Closing the far end of a 65 x 60 mm beam with 4 mm corner radii, this block houses a slide, 43 wide, 35 high and 36 mm long with 4 mm chamfers along its long edges, that carries the belt's idler 31 mm below the mounting face and moves 6 mm along the beam to tension it. From the mounting face and centreline, the beam has M5 threads at 21.5 mm out and 11 mm down and at 26 mm out and 36.5 mm down, 3 mm dowels standing out 6 mm at 27.5 mm out and 17 mm down, and two base slots 30 mm apart (6.2 mm open, 11 mm wide inside under 1.8 mm lips) into which mounting nuts must still slide from this end. Each side of the beam has two more slots of the same section, 25 and 48 mm down, whose nuts go in before this block is fitted, and a plain groove 4 mm wide and 5 mm deep, 12 mm down. The slide has two M4 threads 10 mm above and below its axle and pulls toward the beam with up to 920 N; two M4 buffers 6 mm either side at 54.5 mm down stop the carriage, and a dust band is clamped underneath by two M3 screws 50 mm apart. Yearly need: 300.

The block must let the slide move, take 920 N and keep the beam's slots open. It is milled from 6061 bar and anodised, 50 mm long, with the beam's outline carried through.

A pocket 43.2 x 35.2 mm and 42 mm deep guides the slide and gives its 6 mm of travel. Its flats alone would leave 0.2 mm of play, but corners of 5 mm radius would meet the edges of the slide's chamfers after 0.02 mm either way, so the slide would have only 0.04 mm and might jam. The corners therefore have 4.5 mm radius, cut with an 8 mm end mill; that gives 0.16 mm of play and leaves 0.9 mm of wall beside the upper M5 screws' holes. The 8 mm end wall takes two M4 tension screws, up to 460 N each, with heads sunk 4.4 mm. An M4 set screw from below locks the slide.

The base slots go on through the block as square T's, which a T-slot cutter can make, so nuts slide straight into the beam. Plain grooves continue the side slots. Four M5 screws run the block's length beside the pocket, their heads sunk 6 mm, and the two dowels locate it. The buffers' threads lie under the pocket, in a floor 11.4 mm thick.

The part in build123d (millimetres):

```python
"""Idler block. The body's outline runs on through it: mounting nuts slide in through its base slots, and plain grooves line up with the side slots."""

from build123d import *

PITCH = {3: 0.5, 4: 0.7, 5: 0.8}
CLEAR = {3: 3.4, 4: 4.5, 5: 5.5}
COUNTERBORE = {3: 6, 4: 7.5, 5: 9}
SINK = {4: 4.4, 5: 5.4}
M3_THREAD = 6  # the usual depth of a blind one
BODY_L, BODY_W, BODY_H, BODY_R = 1795, 65, 60, 4
SIDE = BODY_W / 2
SLOT_OPEN = 6.2
SLOT_LIP = 1.8
SLOT_W = 11
SLOT_DEEP = 6.1
BASE_SLOT_Y = 15
UPPER_SLOT_Z, LOWER_SLOT_Z = -25, -48
GROOVE_Z, GROOVE_W, GROOVE_DEEP = -12, 4, 5
UPPER_PORT, LOWER_PORT = (21.5, -11), (26, -36.5)  # screw ports for M5
PORTS = [(side * y, z) for y, z in (UPPER_PORT, LOWER_PORT) for side in (-1, 1)]
DOWELS = [(-27.5, -17), (27.5, -17)]  # they stand in the beam's end and locate this block
DOWEL_D = 3
DOWEL_HOLE = 7
DOWEL_SLIP = DOWEL_D + 0.02
AXIS_Z = -31
CENTRES = 1849.5
DRIVE_L = 72
DRIVE_X = -DRIVE_L / 2
POCKET_R = 4.5  # for an 8 mm end mill; at 5 the corners would catch the slide's chamfers
BUFFERS = [(-6, -54.5), (6, -54.5)]  # y and z
BUFFER_THREAD = 7
IDLER_L, IDLER_WALL, IDLER_SINK = 50, 8, 6
IDLER_X = DRIVE_X + CENTRES
T_CUTTER = 3.7  # the base slots run on through the block, with square T's
SLIDE_W = 43
SLIDE_H = 35
SLIDE_NOSE = 15
SLIDE_BACK = 21
SLIDE_PLAY = 0.2
TENSION_SCREWS = (-10, 10)  # above and below the axle; the slide can go 3.5 in and 2.5 out
LOCK_X = IDLER_X - BODY_L + (SLIDE_NOSE + SLIDE_BACK) / 2
BAND_CLAMP_X = 22
BAND_SCREW_Y = 25
DOWN = (0, 0, -1)
FRONT = (-1, 0, 0)
BACK = (1, 0, 0)


def facing(way, *points):
    """Places on a face that looks this way."""
    return [Plane(point, z_dir=way).location for point in points]


def pilot_depth(size, depth):
    return depth + 2.5 * PITCH[size]


def tapped_hole(size, depth):
    """A blind metric thread, with its tapping drill's run-out."""
    Hole(size / 2, depth)
    Hole((size - PITCH[size]) / 2, pilot_depth(size, depth))


def slot_places():
    """The six slots in the section; each place's y points into the body."""
    return [Location((side * BASE_SLOT_Y, 0), 180) for side in (-1, 1)] + [Location((side * SIDE, z), side * 90) for side in (-1, 1) for z in (UPPER_SLOT_Z, LOWER_SLOT_Z)]


def groove_places():
    return [Location((side * SIDE, GROOVE_Z), side * 90) for side in (-1, 1)]


def dowel_holes(way):
    with Locations(*facing(way, *[(0, y, z) for y, z in DOWELS])):
        Hole(DOWEL_SLIP / 2, DOWEL_HOLE)


def end_block_holes(way):
    """The buffers' threads toward the body, and two threads for the band clamp underneath."""
    with Locations(*facing(way, *[(0, y, z) for y, z in BUFFERS])):
        tapped_hole(4, BUFFER_THREAD)
    with Locations(*facing(DOWN, *[(-way[0] * BAND_CLAMP_X, side * BAND_SCREW_Y, -BODY_H) for side in (-1, 1)])):
        tapped_hole(3, M3_THREAD)


with BuildPart() as idler:
    with BuildSketch(Plane.YZ):
        RectangleRounded(BODY_W, BODY_H, BODY_R, align=(Align.CENTER, Align.MAX))
        with Locations(*slot_places()):
            Rectangle(SLOT_OPEN, 2 * SLOT_DEEP, mode=Mode.SUBTRACT)
        with Locations(*[(side * BASE_SLOT_Y, -SLOT_LIP - T_CUTTER / 2) for side in (-1, 1)]):
            Rectangle(SLOT_W, T_CUTTER, mode=Mode.SUBTRACT)
        with Locations(*groove_places()):
            Rectangle(GROOVE_W, 2 * GROOVE_DEEP, mode=Mode.SUBTRACT)
    extrude(amount=IDLER_L)
    with BuildSketch(Plane.YZ):
        with Locations((0, AXIS_Z)):
            RectangleRounded(SLIDE_W + SLIDE_PLAY, SLIDE_H + SLIDE_PLAY, POCKET_R)
    extrude(amount=IDLER_L - IDLER_WALL, mode=Mode.SUBTRACT)
    dowel_holes(FRONT)
    end_block_holes(FRONT)
    with Locations(*facing(BACK, *[(IDLER_L, y, z) for y, z in PORTS])):
        CounterBoreHole(CLEAR[5] / 2, COUNTERBORE[5] / 2, IDLER_SINK, IDLER_L)
    with Locations(*facing(BACK, *[(IDLER_L, 0, AXIS_Z + z) for z in TENSION_SCREWS])):
        CounterBoreHole(CLEAR[4] / 2, COUNTERBORE[4] / 2, SINK[4], IDLER_WALL)
    with Locations(*facing(DOWN, (LOCK_X, 0, -BODY_H))):
        Hole(4 / 2, BODY_H + AXIS_Z)

result = idler.part
```
